- A bar between two sheet-metal ears, by which a plastic strap pulls a latch open.
- Datum: the bar's own axis.
- Ears: 0.5 mm steel, inner faces 8.4 mm apart, with 1.0 mm holes on the axis. A 1 mm rivet passes through both and must not squeeze them together.
- Strap: 8 mm wide. It passes below the bar, its top face 1.35 mm under the axis at rest and 1.12 mm with the latch open.
- The strap ends in a round bead of 0.7 mm radius, centred 0.45 mm below the axis, which pushes on the bar with up to 25 N and slides slightly on it.
- Indoors, 0 to 70 °C, in view and touched by fingers.
- 600,000 a year.

A sleeve over the rivet does both jobs: it spaces the ears while the rivet is set, and it gives the bead a smooth round face. It is cut 8.4 mm long from drawn brass tube, C260, then tumbled and nickel plated. Sawing stock tube needs no tool of its own.

The outside is 1.8 mm, which leaves 0.2 mm above the strap with the latch open. The 1.1 mm bore slips over the rivet.

With 25 N spread along it and the ends taken as free, the tube bends at 25 × 8.4 / 8 / 0.49 = 53 MPa. The bare 1 mm rivet would see about 270 MPa.

CAD program (OpenSCAD, mm):

```openscad
// Crossbar. A sleeve that the rivet clamps between the yoke's ears.

$fn = 96;

play = 0.1;
ear_y = 4.2;
bar_d = 1.8;
rivet_d = 1;
bar_l = 2 * ear_y;
bar_bore = rivet_d + play;

eps = 0.01;

difference() {
    cylinder(d = bar_d, h = bar_l, center = true);
    cylinder(d = bar_bore, h = bar_l + 2 * eps, center = true);
}
```
